**Drive pinion for a gantry arm**

- Turns a motor's rotation into 900 mm of travel along a fixed steel rack. Each arm has its own; 600 a year.
- Datum: the motor's mounting face, with the shaft pointing down.
- Shaft: 8 mm, ends 21 mm below the face, with a flat 0.5 mm deep from 3 mm downward. The motor's pilot stands out 2 mm.
- Rack: module 1.5, 20° pressure angle, pitch line 15 mm from the shaft's axis. It begins 15.3 mm below the face and goes on down to 37.5 mm. Play between the teeth is to be 0.1 mm; the rack's wider gaps give half of it.
- The motor sits on a 9.5 mm plate and is lowered in with the pinion on, through a 38.2 mm hole.
- Load: 1.9 N m, in both directions, all day.
- Indoors, 10 to 30 °C.

A pitch line 15 mm from the axis at module 1.5 gives 20 teeth. The motor then pushes with 1.9 / 0.015 = 127 N. The tip diameter is 33 mm, which passes the 38.2 mm hole.

The blank is turned from C45 steel, the teeth are hobbed, and then it is hardened. In 900 mm the pinion turns 9.5 times, so each of its teeth works nine or ten times while a rack tooth works once.

The toothed part is 14 mm wide, from 11.5 to 25.5 mm below the motor. It starts 2 mm under the plate and overlaps the rack by 10.2 mm. Bending at the tooth's root is about 127 / (10.2 x 1.5 x 0.32) = 26 MPa. Each tooth is 0.05 mm thin, which is the pinion's half of the play.

Above the teeth is a hub, 20 mm across and 9 mm long, 0.5 mm clear of the motor's pilot. It takes an M4 x 6 set screw, which bears on the shaft's flat and ends just below the hub's surface. The screw is set with thread locker, since the load reverses all day. A 1 mm radius joins hub and teeth.

CAD program (FreeCAD, mm):

```python
"""X pinion, drawn upside down: z = 0 is the motor's mounting face, and +z (UP) runs along the shaft, which points down in the machine."""

import math
import FreeCAD as App
import Part
from FreeCAD import Vector

UP = Vector(0, 0, 1)
BACK = Vector(0, 1, 0)
PITCH = {3: 0.5, 4: 0.7, 5: 0.8, 6: 1, 8: 1.25}

X_MOTOR_SHAFT = 8
X_MODULE = 1.5
X_TEETH = 20
BACKLASH = 0.1
PINION_Z = 2.5
PINION_W = 14
PINION_HUB = (20, 9)
PINION_SET = (4, 6)  # diameter, length
PINION_SET_SEAT = Vector(0, 9.5, PINION_Z + PINION_HUB[1] / 2)


def gear_outline(module, teeth):
    """Involute teeth of 20 degrees, one of them on +y."""
    pitch, pressure = module * teeth / 2, math.radians(20)
    base, tip, root = pitch * math.cos(pressure), pitch + module, pitch - 1.25 * module

    def involute(r):
        a = math.acos(min(base / r, 1))
        return math.tan(a) - a

    def half(r):
        return (math.pi * module - BACKLASH) / 4 / pitch + involute(pitch) - involute(r)

    def at(r, angle):
        return Vector(-r * math.sin(angle), r * math.cos(angle), 0)

    edges = []
    step = 2 * math.pi / teeth
    for i in range(teeth):
        mid = i * step
        root_1, base_1, pitch_1, tip_1 = [at(r, mid - half(r)) for r in (root, base, pitch, tip)]
        root_2, base_2, pitch_2, tip_2 = [at(r, mid + half(r)) for r in (root, base, pitch, tip)]
        next_root = at(root, mid + step - half(root))
        edges += [
            Part.LineSegment(root_1, base_1).toShape(),
            Part.Arc(base_1, pitch_1, tip_1).toShape(),
            Part.Arc(tip_1, at(tip, mid), tip_2).toShape(),
            Part.Arc(tip_2, pitch_2, base_2).toShape(),
            Part.LineSegment(base_2, root_2).toShape(),
            Part.Arc(root_2, at(root, mid + step / 2), next_root).toShape(),
        ]
    return Part.Face(Part.Wire(edges))


hub_r = PINION_HUB[0] / 2
gear_z = PINION_Z + PINION_HUB[1]

hub = Part.makeCylinder(hub_r, PINION_HUB[1], Vector(0, 0, PINION_Z))
gear = gear_outline(X_MODULE, X_TEETH).extrude(UP * PINION_W)
gear.translate(Vector(0, 0, gear_z))
pinion = hub.fuse(gear).removeSplitter()

# Fillet where the hub meets the gear
corner = [e for e in pinion.Edges
          if isinstance(e.Curve, Part.Circle)
          and abs(e.Curve.Radius - hub_r) < 1e-4
          and abs(e.CenterOfMass.z - gear_z) < 1e-4]
pinion = pinion.makeFillet(1, corner)

pinion = pinion.cut(Part.makeCylinder(X_MOTOR_SHAFT / 2, 30))

set_d, set_length = PINION_SET
set_depth = set_length + 3.5 * PITCH[set_d]
pinion = pinion.cut(Part.makeCylinder(set_d / 2, set_depth + 10, PINION_SET_SEAT - BACK * set_depth, BACK))

result = pinion
Part.show(result)
```
